The base of a 9 kg robotic mower carries everything and keeps its electronics dry. Datum: ground under the rear axle's middle; nose -y; mm.

- Wheel drives: faces x ±153, axis y 0, z 101.5; bore 52, four fixings on 72 circle, 45°. Each: 132 N, 5 N m.
- Pack 76x116x68 from the rear: underside z 60.2, front y -21; terminal fixings (±22,-63), z 113. Its top 20 is 54 wide, with rails 64 wide along the uppermost 6; its sprung catch, 18 wide, rises to z 130.9 at y 53 to 61.4.
- Cutting unit: centre (0,-205), seat z 111, opening 98, four fixings at radius 61, 45°. Blades sweep 220, 25 to 65 above ground; keep feet out. The unit's own shield, 236 across, rises and sinks with the blades and reaches 5 below them.
- Caster bushes 12: (±100,-395), faces z 97 and 134.
- Cover: seals at z 150; fixings z 146 at (±45,-423), (±110,-354), (±133,-268), (±133,-165), (±153,-56), (±153,52), (±88,83). It passes 265 N rearward.
- Boards: fixings (0,-97), (±110,-128), (±110,-66), z 132; (±48,-391), z 150.
- Door, z 105.5: pin 4 at (-56,81); catch (58.3,87). Its foam gasket, 90x80.5 outside and 5 wide, seals on the bay's rim at y 77.3.
- Switch cut-out 19.4x13 at (96,46).
- Splashing water; 20,000 a year.

One moulding holds the drives, casters and cutter in line without joints that could leak. At 20,000 a year its large tool with slides pays. PP-GF30 is stiff enough with ribs and takes up almost no water.

Walls are about 3 mm. A tub rises to z 150 for the cover's seal, and the cover's screw towers stand outside that line, so none of them pierces the dry room. The rear floor drops to z 55 to take the pack between the drives. Ledges and two runners guide the pack, and the drive bores sit in collars on the side walls.

The caster towers also stand outside the tub. Round the blades a wall comes down to z 30 at the sides and rear corners, and a skirt to z 42 surrounds the front. Fourteen fins under the sump, 20 mm apart, let cuttings out and keep toes away. At cuts below 42 the blades hang lower than the skirt, and below 30 lower than the wall; there only the cutting unit's shield keeps feet off them, so the mower must not run without it.

Ribs 2.2 to 2.4 mm thick brace the towers and the cutter's seat. The upper and lower mould halves form tub and skirt; slides form the drive seats and the battery bay.

The model, in build123d:

```python
"""Chassis."""

import math
from build123d import *

SIDES = (-1, 1)
CORNER_R = 1.5
ROOT_R = 0.7
BIG, SMALL, TINY = 3.9, 2.9, 2.2
PILOT = {BIG: 3.1, SMALL: 2.3, TINY: 1.75}
WHEEL_D = 203
AXLE_Z = WHEEL_D / 2
DRIVE_X = 153
END_CAP_PCD = 72
END_CAP_BORE = 52
CHASSIS_WALL, SKIRT_Z, DECK_Z, RIM_Z, SUMP_Z = 3, 42, 107, 150, 55
APRON_END, APRON_LEAN = -118, 3  # its rear edge at the deck; it leans forward below
APRON_HALF = {  # height: plan
    SKIRT_Z: [(0, -483, 700), (95, -476, 120), (169, -442, 30), (186.5, -100, 0)],
    80: [(0, -471, 700), (92, -464, 120), (162, -430, 30), (182, -100, 0)],
    DECK_Z: [(0, -457, 700), (86, -451, 120), (146, -414, 24), (161, -100, 0)],
}
TUB_HALF = [(84, -412, 14), (84, -362, 14), (122, -330, 14), (122, -104, 14), (142, -84, 14), (142, 72, 16)]  # middle of the sealed wall
SUMP_HALF = [(142, -58, 10), (142, 72, 16)]
COVER_SCREWS = [(45, -423), (110, -354), (133, -268), (133, -165), (153, -56), (153, 52), (88, 83)]
COVER_WAYS = (90, 130, 180, 180, 180, 180, 270)  # from each of these screws to the wall
TOWER_Z = 146
WELL_R, WELL_Z, WELL_HOLE, GUIDE_SCREWS_R = 70, 111, 98, 61
GUARD_R, GUARD_Z, GUARD_FRONT, GUARD_GAP = 128, 30, (-296, -272), (72, 84)  # wall round the blade's sides and rear
FIN_Z, FIN_Y, FIN_PITCH, FINS = 33, (-56, -14), 20, 14  # toe guard under the sump
MAIN_SWITCH = (96, 46)
ROCKER_HOLE = (19.4, 13)
ROCKER_PANEL = 1.9
PACK, PACK_Z, PACK_STEP, PACK_RAILS, PACK_CATCH = (76, 116, 68), 60.2, (54, 20), (64, 6), 82.4
BAY_WIDE, BAY_Z, BAY_Y = 81, (58.5, 130), (-22, 77.3)
TERMINAL_Z, TERMINAL_SCREW = 113, (22, -63)
DOOR_PIVOT = (-56, 81)
KNUCKLE_Z = (92, 119)
LATCH_X = 58
LATCH_Y = 87
LATCH_Z = (96, 115)
MAIN_AT = (0, -97, 132)
MAIN_HOLES = [(-110, -31), (110, -31), (-110, 31), (110, 31), (0, 0)]
SENSOR_AT = (0, -391, 150)
SENSOR_HOLES = [(-48, 0), (48, 0)]
CUT_Y = -205
CASTER_AT = (100, -395)
CASTER_TOWER_Z = (97, 134)
FLANGED_BUSH_OD = 12  # housing bore
FLANGED_BUSH_L = 15  # length in all, flange included


def mirrored(half):
    """A whole outline from its right half."""
    return [*half, *((-u, v, r) for u, v, r in reversed(half) if u)]


def rounded(corners, inset=0.0, plane=Plane.XY):
    """A closed outline through corners (u, v, radius), moved in by inset."""
    points = [Vector(c[0], c[1]) for c in corners]
    hand = math.copysign(1, sum(a.cross(b).Z for a, b in zip(points, points[1:] + points[:1])))
    bends = []
    for k, corner in enumerate(corners):
        come, go = (points[k] - points[k - 1]).normalized(), (points[(k + 1) % len(points)] - points[k]).normalized()
        turn = math.atan2(come.cross(go).Z, come.dot(go))
        left = Vector(-come.Y - go.Y, come.X + go.X).normalized()
        tip = points[k] + left * (hand * inset / math.cos(turn / 2))
        radius = max(corner[2] - inset * hand * math.copysign(1, turn), 0.3) if corner[2] else 0
        leg, sag = radius * abs(math.tan(turn / 2)), radius * (1 / math.cos(turn / 2) - 1)
        bends.append([plane.from_local_coords(p) for p in (tip - come * leg, tip + left * math.copysign(sag, turn), tip + go * leg)])
    edges = []
    for bend, after, corner in zip(bends, bends[1:] + bends[:1], corners):
        edges += [Edge.make_three_point_arc(*bend)] if corner[2] else []
        edges.append(Edge.make_line(bend[2], after[0]))
    return Wire(edges)


def level(z):
    return Plane.XY.offset(z)


def across(y):
    """The plane at y, with u = x and v = z."""
    return Plane.XZ.offset(-y)


def along(x):
    """The plane at x, with u = y and v = z."""
    return Plane.YZ.offset(x)


def prism(corners, start, end, draft=0.0, inset=0.0, planes=level):
    """An outline drawn from start to end; it narrows by the draft on the way."""
    lean = abs(end - start) * math.tan(math.radians(draft))
    if not draft:
        return Solid.extrude(Face(rounded(corners, inset, planes(start))), planes(end).origin - planes(start).origin)
    return Solid.make_loft([rounded(corners, inset, planes(start)), rounded(corners, inset + lean, planes(end))], ruled=True)


def oblong(width, length, radius=0.0, x=0.0, y=0.0):
    return [(x + i * width / 2, y + j * length / 2, radius) for i, j in ((-1, -1), (1, -1), (1, 1), (-1, 1))]


def post(d, start, end, x=0.0, y=0.0, draft=0.0, planes=level):
    """A round pin or hole, d across at start; it narrows by the draft toward end."""
    way = planes(end).origin - planes(start).origin
    foot = Plane(planes(start).from_local_coords((x, y)), x_dir=planes(start).x_dir, z_dir=way)
    if not draft:
        return Solid.make_cylinder(d / 2, way.length, foot)
    return Solid.make_cone(d / 2, d / 2 - way.length * math.tan(math.radians(draft)), way.length, foot)


def pilot(screw, mouth, end, x=0.0, y=0.0, planes=level):
    """A moulded hole for a thread-forming screw."""
    return post(PILOT[screw] + 0.12, mouth + math.copysign(1, mouth - end), end, x, y, 0.6, planes)


def turned(profile):
    """A body of revolution about z through corners (r, z) or (r, z, radius)."""
    return Solid.revolve(Face(rounded([(*c, 0)[:3] for c in profile], 0, Plane.XZ)), 360, Axis.Z)


def polar(radius, count, first=0.0):
    return [(radius * math.cos(a), radius * math.sin(a)) for a in (math.radians(first + 360 * k / count) for k in range(count))]


def both(places):
    return [(s * x, *rest) for x, *rest in places for s in SIDES]


def on_face(shape, test):
    return [e for e in shape.edges() if all(test(e @ t) for t in (0, 0.5, 1))]


def at_level(edges, z):
    return [e for e in edges if all(abs((e @ t).Z - z) < 0.01 for t in (0, 0.5, 1))]


def softened(body, z, radius):
    """The body with its edges at that height rounded."""
    return body.fillet(radius, at_level(body.edges(), z))


def rib(a, b, start, end, thick=1.8, draft=0.7):
    """A rib from a to b in plan; thick at start."""
    way = Vector(*b) - Vector(*a)
    middle = (Vector(*a) + Vector(*b)) / 2
    return prism(oblong(way.length, thick), start, end, draft).rotate(Axis.Z, math.degrees(math.atan2(way.Y, way.X))).translate(middle)


def keel(corners, middle, low, high, draft=1.0, planes=level):
    """An outline that is widest at the mould's parting and narrows away from it both ways."""
    lean = math.tan(math.radians(draft))
    return Solid.make_loft([rounded(corners, abs(z - middle) * lean, planes(z)) for z in (low, middle, high)], ruled=True)


TUB, SUMP = mirrored(TUB_HALF), mirrored(SUMP_HALF)
PARTING_Z = DECK_Z - CHASSIS_WALL / 2
END_CAP_SCREWS = polar(END_CAP_PCD / 2, 4, 45)
GUIDE_SCREWS = polar(GUIDE_SCREWS_R, 4, 45)


def on_board(at, places):
    return [(at[0] + x, at[1] + y) for x, y in places]


APRON_BACK = Plane((0, APRON_END, DECK_Z), x_dir=(1, 0, 0), z_dir=(0, math.cos(math.radians(APRON_LEAN)), -math.sin(math.radians(APRON_LEAN))))


def apron(inset):
    """Deck and skirt round the blade."""
    return Solid.make_loft([rounded(mirrored(half), inset * 1.1, level(z - inset * {SKIRT_Z: 1, DECK_Z: 1}.get(z, 0.4))) for z, half in APRON_HALF.items()], ruled=True)


def sump(inset):
    return prism(SUMP, DECK_Z + inset - 1, SUMP_Z + inset, 1, inset - 0.9)


def well(inset):
    return post(2 * (WELL_R + 2 - inset), DECK_Z - 1 - inset, WELL_Z - inset, 0, CUT_Y, 8)


def bay(inset=0.0):
    low, high = BAY_Z
    return prism(oblong(BAY_WIDE, high - low, 3, 0, (low + high) / 2), BAY_Y[1] + 1, BAY_Y[0], 0.55, inset, across)


def terminal_window():
    return prism(oblong(31, 9, 1, 0, TERMINAL_Z + 4), BAY_Y[0] + 1, BAY_Y[0] - 5, planes=across)


def towers():
    """x, y, height and screw of each boss that stands on the deck."""
    return [*((x, y, TOWER_Z, BIG) for x, y in both(COVER_SCREWS)), *((x, y, MAIN_AT[2], SMALL) for x, y in on_board(MAIN_AT, MAIN_HOLES)),
            *((x, y, SENSOR_AT[2], SMALL) for x, y in on_board(SENSOR_AT, SENSOR_HOLES))]


def tower_lines(long):
    """From each cover screw toward the wall."""
    ends = [(x + dx, y + dy) for (x, y), way in zip(COVER_SCREWS, COVER_WAYS) for dx, dy in polar(long, 1, way)]
    return list(zip(both(COVER_SCREWS), both(ends)))


def drive_bore(s):
    return post(END_CAP_BORE, s * (TUB_HALF[-1][0] - 6), s * (DRIVE_X + 1), 0, AXLE_Z, -0.6, along)


def tower_core(x, y, top, screw, grow=0.0):
    end = top - 3.5 * screw - 3 + grow
    return softened(post(1.5 * screw + grow, DECK_Z - 4, end, x, y, 0.6), end, ROOT_R)


def caster_bore(x, y):
    low, high = CASTER_TOWER_Z
    middle = (low + high) / 2
    r, seat = FLANGED_BUSH_OD / 2, FLANGED_BUSH_L
    return turned([(0, low - 1), (r, low - 1), (r, low + seat), (5.7, low + seat), (5.5, middle), (5.7, high - seat), (r, high - seat), (r, high + 1), (0, high + 1)]).translate((x, y))


def guard():
    """A wall round the blade's sides and rear, lower than the skirt, and fins under the sump that let grass out and keep toes away."""
    top, (near, far), (narrow, wide) = DECK_Z - 2, FIN_Y, GUARD_GAP
    ring = turned([(GUARD_R - 1.7, top), (GUARD_R - 0.95, GUARD_Z), (GUARD_R + 0.95, GUARD_Z), (GUARD_R + 1.7, top)]).translate((0, CUT_Y))
    ring &= prism([(GUARD_FRONT[0], top + 1, 0), (GUARD_FRONT[1], GUARD_Z - 1, 0), (0, GUARD_Z - 1, 0), (0, top + 1, 0)], -2 * GUARD_R, 2 * GUARD_R, planes=along)
    ring -= prism(mirrored([(wide, GUARD_Z - 1, 0), (narrow, SUMP_Z, 8)]), CUT_Y, 0, planes=across)
    fin = prism([(near, SUMP_Z + 1, 0), (near + 14, FIN_Z, 4), (far - 6, FIN_Z, 4), (far, SUMP_Z + 1, 0)], -2, 2, planes=along) & rib((0, near - 1), (0, far + 1), SUMP_Z + 1, FIN_Z - 1, 2.6)
    return [ring, *(fin.translate(((k - (FINS - 1) / 2) * FIN_PITCH, 0)) for k in range(FINS))]


def ledge(s):
    """It runs under one of the pack's rails and guides the pack sideways, with a lead-in at the bay's mouth."""
    edge, wall, (front, rear) = PACK_STEP[0] / 2 + 0.25, BAY_WIDE / 2 + 1, BAY_Y
    plan = [(s * edge, front - 1, 0), (s * wall, front - 1, 0), (s * wall, rear - 2, 0), (s * (edge + 5), rear - 2, 0), (s * edge, rear - 12, 0)]
    return prism(plan, *BAY_Z) & prism(oblong(2 * BAY_WIDE, 3.4, 0, 0, PACK_Z + PACK[2] - PACK_RAILS[1] - 1.9), front - 2, rear, 0.55, planes=across)


def bay_room():
    """The bay, less the ledges and the two runners on which the pack lies level."""
    with BuildPart() as room:
        add(bay())
        fillet(on_face(room.part, lambda p: p.Y < BAY_Y[0] + 0.01), ROOT_R)
        add([ledge(s) for s in SIDES], mode=Mode.SUBTRACT)
        fillet(room.edges(Select.NEW), ROOT_R)
        add([prism(oblong(3, BAY_Y[1] - BAY_Y[0], 0, s * 28, sum(BAY_Y) / 2 - 3), BAY_Z[0] - 1, PACK_Z) for s in SIDES], mode=Mode.SUBTRACT)
    return room.part


def chassis_ribs():
    """Round the caster towers and the cutting unit's seat, across the sump and under the deck; and the forks that hold the cables."""
    (cx, cy), root, under = CASTER_AT, DECK_Z - CHASSIS_WALL + 1, DECK_Z - CHASSIS_WALL - 6
    lines = [(cx + 7, cy, cx + 30, cy, DECK_Z + 16), (cx, cy - 7, cx, cy - 30, DECK_Z + 16), (cx - 7, cy, cx - 15.5, cy, DECK_Z + 24), (30, CUT_Y - 64, 62, -372, DECK_Z + 8)]
    lines += [(68, CUT_Y + j * 13, 121.5, CUT_Y + j * 30, DECK_Z + 8) for j in SIDES]
    lines += [(104 + dx, y - 4, 104 + dx, y + 4, DECK_Z + 15) for dx in (-4, 4) for y in (-300, -205, -150)]
    ribs = [rib((s * a, b), (s * c, d), root, top, 2.2) for s in SIDES for a, b, c, d, top in lines]
    ribs += [rib((s * 43, y), (s * (TUB_HALF[-1][0] - 1.5), y), SUMP_Z + 2, SUMP_Z + 18, 2.2) for s in SIDES for y in (-16, 28)]
    return ribs + [rib((a, y), (b, y), root, under, 2.2) & apron(CHASSIS_WALL / 2) for a, b, y in ((-170, 170, -340), (-170, 170, -300), (-170, -76, CUT_Y), (76, 170, CUT_Y))]


w, under, bay_top = CHASSIS_WALL, DECK_Z - CHASSIS_WALL, BAY_Z[1] + 2.6
wall_x, rear = TUB_HALF[-1][:2]
ring, *fins = guard()
with BuildPart() as chassis:
    add(softened(apron(0), DECK_Z, CORNER_R + w))
    add(softened(apron(w), under, CORNER_R), mode=Mode.SUBTRACT)
    split(bisect_by=APRON_BACK, keep=Keep.BOTTOM)
    # the sealed tub, its sump for the drives and the battery, and the door's seat
    add(prism(TUB, under, RIM_Z, 0.65, -1.75))
    fillet(at_level(chassis.edges(Select.NEW), DECK_Z), CORNER_R)
    add(softened(sump(0), SUMP_Z, CORNER_R + w))
    fillet(chassis.edges(Select.NEW), ROOT_R)
    add(prism(oblong(BAY_WIDE + 6, BAY_Z[1] - BAY_Z[0] + 6, 5, 0, sum(BAY_Z) / 2), BAY_Y[1], rear - 4, -1, 0.11, across))
    fillet(chassis.edges(Select.NEW), ROOT_R)
    add([*(post(13, under, DECK_Z, x, y) for x, y in both(COVER_SCREWS)[8:]), *(rib(a, b, under, DECK_Z, 11, 0) for a, b in tower_lines(10)[8:])])
    add([softened(prism(TUB, DECK_Z, RIM_Z + 1, -0.65, 1.7), DECK_Z, CORNER_R), sump(w)], mode=Mode.SUBTRACT)
    # battery bay
    add(prism(oblong(BAY_WIDE + 6.6, rear - BAY_Y[0] + 4.2, 0, 0, (rear + BAY_Y[0] - 2.2) / 2 - 0.2), SUMP_Z + 2, bay_top, 0.6).split(across(rear - 1), Keep.TOP))
    joint = chassis.edges(Select.NEW)
    fillet([*at_level(joint, bay_top), *at_level(chassis.edges(), SUMP_Z + w), *(e for e in joint if SUMP_Z + 10 < (e @ 0.5).Z < under)], CORNER_R)
    # the raised seat of the cutting unit, the guard and the caster towers
    add([well(0), ring, *(post(18, PARTING_Z, z, x, y, 0.8) for x, y in both([CASTER_AT]) for z in CASTER_TOWER_Z)])
    fillet([e for z in (under, DECK_Z) for e in at_level(chassis.edges(Select.NEW), z)], CORNER_R)
    add([softened(well(w), WELL_Z - w, CORNER_R), post(WELL_HOLE, under, WELL_Z + 1, 0, CUT_Y)], mode=Mode.SUBTRACT)
    # bosses, fins and the seats of the wheel drives
    bosses = [post(2.3 * screw + 0.4, top, under + 1, x, y, -0.8) for x, y, top, screw in towers()]
    bosses += [post(6.5, TERMINAL_Z, under + 1, x, y, -1) for x, y in both([TERMINAL_SCREW])]
    bosses += [post(8, WELL_Z - 1, WELL_Z - 13, x, CUT_Y + y, 1) for x, y in GUIDE_SCREWS]
    bosses += [post(d, s * (wall_x - 0.5), s * DRIVE_X, y, AXLE_Z + z, 1, along) for s in SIDES for d, places in ((END_CAP_BORE + 7.4, [(0, 0)]), (8, END_CAP_SCREWS)) for y, z in places]
    add([*bosses, *fins])
    fillet(chassis.edges(Select.NEW), ROOT_R)
    add([*(rib(a, b, under + 1, TOWER_Z - 2, 2.4) for a, b in tower_lines(10.3)), *chassis_ribs()])
    fillet(chassis.edges(Select.NEW), ROOT_R)
    # the door's hinge knuckle and latch keeper
    (hx, hy), lip = DOOR_PIVOT, LATCH_X + 0.3
    add([keel([(hx - 1.6, rear, 0), (hx + 1.6, rear, 0), (hx + 1.6, hy, 0), (hx - 7.5, hy + 9.5, 0), (hx - 9.6, hy + 7.4, 0), (hx - 1.6, hy, 0)], PARTING_Z, *KNUCKLE_Z),
         *(post(9.6, PARTING_Z, z, hx, hy, 1) for z in KNUCKLE_Z),
         keel([(lip + 2, rear, 0), (lip + 5, rear, 0), (lip + 5, LATCH_Y + 3, 0), (lip + 1.2, LATCH_Y + 3, 0), (lip, LATCH_Y + 1, 0), (lip, LATCH_Y + 0.02, 0), (lip + 2, LATCH_Y + 0.02, 0)], PARTING_Z, *LATCH_Z, 0.7)])
    holes = [bay_room(), terminal_window(), prism(oblong(20, 10, 1, 0, BAY_Y[0] + PACK_CATCH - 3.4), BAY_Z[1] - 4, BAY_Z[1] + 4)]
    holes += [prism(oblong(*ROCKER_HOLE, 0, *MAIN_SWITCH), SUMP_Z - 1, SUMP_Z + 4), prism(oblong(26, 19, 2, *MAIN_SWITCH), SUMP_Z + ROCKER_PANEL, SUMP_Z + 4)]
    holes += [cut for x, y, top, screw in towers() for cut in (tower_core(x, y, top, screw), pilot(screw, top, top - 3.5 * screw, x, y))]
    holes += [post(PILOT[SMALL], TERMINAL_Z + 1, TERMINAL_Z - 7.2, x, y) for x, y in both([TERMINAL_SCREW])]
    holes += [pilot(BIG, WELL_Z, WELL_Z - 10.5, x, CUT_Y + y) for x, y in GUIDE_SCREWS]
    holes += [caster_bore(x, y) for x, y in both([CASTER_AT])]
    holes += [post(4.25, PARTING_Z, z, hx, hy, -0.5) for z in KNUCKLE_Z]
    for s in SIDES:
        holes += [drive_bore(s), *(pilot(BIG, s * DRIVE_X, s * (wall_x + 0.5), y, AXLE_Z + z, along) for y, z in END_CAP_SCREWS)]
    add(holes, mode=Mode.SUBTRACT)

result = chassis.part
```
